The battery socket of a drone sticks up through an opening in the plastic nose cover. Water must not run in round it. Datum: the socket's centre.

- The socket's body is 96 x 20 mm, with 9 mm corner radii.
- Its flange is 119 x 30 mm. Two M4 screw heads lie on the flange at x ±55, each 7.6 mm across.
- The cover's opening is 96.8 x 20.8 mm, and its underside ends up 3.5 mm above the flange.
- The cover is lowered from above and taken off for service.
- The cover must not be pushed out of shape.
- Rain, spray and hose water.
- 300 a year.

What is needed is a soft ring that fills a 3.5 mm gap without much force, so it is die cut from 5 mm closed-cell foam; open cells would soak up the water and pass it on. The cover squeezes it by 30 %, which also takes up some warp in the moulding.

The hole has exactly the outline of the socket's body, so the ring locates itself and can lie loose until the cover comes down.

Outside it is 102 x 30 mm. The width follows the flange and gives 5 mm of foam along the sides. At the ends the screw heads decide: they begin at x 51.2, and the ring stops at x 51. That leaves only 3 mm of foam there, of which 2.6 mm lies under the cover beyond its opening. The ends are therefore the place to watch in a rinse test.

The part in CadQuery (millimetres):

```python
"""Socket seal. Between the socket's flange and the cover."""

import cadquery as cq

PLUG_L = 96
PLUG_W = 20
PLUG_SEAL = (102, 30, 8)
PLUG_SEAL_T = 5

length, width, radius = PLUG_SEAL

plug_edge = (
    cq.Workplane("XY")
    .rect(PLUG_L, PLUG_W)
    .extrude(PLUG_SEAL_T)
    .edges("|Z")
    .fillet(PLUG_W / 2 - 1)
)

seal = (
    cq.Workplane("XY")
    .rect(length, width)
    .extrude(PLUG_SEAL_T)
    .edges("|Z")
    .fillet(radius)
    .cut(plug_edge)
)

result = seal
```
